- Two of these, face to face, make one foot on the skid of a 24.5 kg spraying drone. A machine has four feet, so 3,200 halves are needed a year.
- Skid: a level 16 mm tube, coated, with its axis 15 mm above the ground. It is straight for 187 mm each side of its middle, and the feet sit 117 mm from the middle.
- The halves meet on the upright plane through the tube's axis. They must come off for replacement without touching the skid.
- A landing at three times full weight puts 180 N on each foot.
- Mud, stones, sun, and spray liquid.

EPDM stands sun, water and most spray liquids. The foot is a barrel of 15 mm radius, which leaves 7 mm of rubber under the tube, and 34 mm long, tapering to 13.5 mm radius at the ends. Two grooves run round it, 7 mm wide and 4.5 mm deep.

Each half stops 0.5 mm short of the parting plane, so two cable ties, one in each groove, squeeze the rubber onto the tube. They are of black weather-resistant nylon, 3.6 mm wide and 1.2 mm thick, and their heads, some 6 mm wide, sit in the grooves on top. Under them lie 2.5 mm of rubber, so they can be snipped without harm to the skid's coating. Both halves are alike, and one mould makes every half.

Screws would be a weak spot. With the brief's upright parting plane one of them has to pass under the tube, and an M3 head there ends only about 1 mm above the ground. Squashed by 1 mm, such a foot stands on a patch of about 11 x 20 mm, which at some 0.5 MPa carries only about 100 N of the landing's 180 N, so the head would strike. The ties end 3.3 mm above the ground. Squashed by 2 mm, this foot stands on about 15 x 17 mm, and as the pressure rises with the squash, to some 1 MPa, that carries about 250 N. So the landing squashes it by less than 2 mm, which leaves over 1 mm for wear. A foot that has lost 1 mm is due for replacement, with new ties. A sharp stone can still reach into a groove and cut a tie; the other one then holds the halves on until the foot is replaced.

The half round for the tube comes from the mould's core, and nothing undercuts the pull.

The model, in OpenSCAD:

```openscad
// Foot half.

$fn = 96;

CLAMP_GAP = 0.5;
LEG_D = 16;
FOOT_R = 15;
FOOT_L = 34;
FOOT_END_R = 13.5;
FOOT_END_FILLET = 2;
FOOT_GROOVE_X = [6.5, 13.5];  // wide enough for the head of a 3.6 mm cable tie
FOOT_GROOVE_R = 10.5;  // keeps the tie 3.3 mm above the ground

eps = 0.01;

// A whole outline from its corners on the +x side.
function both_sides(half) =
    concat(half, [for (i = [len(half) - 1 : -1 : 0]) [-half[i][0], half[i][1]]]);

// The rounded corner between the end face and the slope up to the groove, as points (x, radius).
function end_arc(steps = 16) =
    let (
        r = FOOT_END_FILLET,
        turn = atan2(FOOT_L / 2 - FOOT_GROOVE_X[1], FOOT_R - FOOT_END_R),
        x = FOOT_L / 2 - r,
        y = FOOT_END_R - r * tan(turn / 2)
    )
    [for (i = [0 : steps]) [x + r * cos(turn * i / steps), y + r * sin(turn * i / steps)]];

// Half of a grooved barrel, on the -y side of the tube. The origin lies on the
// tube's axis at the foot's middle, 15 mm above the ground; x runs along the
// tube, and z points up.
module foot_half() {
    inner = FOOT_GROOVE_X[0];
    outer = FOOT_GROOVE_X[1];
    half = concat(
        [[FOOT_L / 2, LEG_D / 2]],
        end_arc(),
        [
            [outer, FOOT_R],
            [outer, FOOT_GROOVE_R],
            [inner, FOOT_GROOVE_R],
            [inner, FOOT_R]
        ]
    );
    difference() {
        rotate([0, 90, 0])
            rotate_extrude($fn = 192)
                polygon([for (p = both_sides(half)) [p[1], p[0]]]);
        translate([-FOOT_L / 2 - 1, -CLAMP_GAP, -FOOT_R - 1])
            cube([FOOT_L + 2, FOOT_R + CLAMP_GAP + eps, 2 * FOOT_R + 2]);
    }
}

foot_half();
```
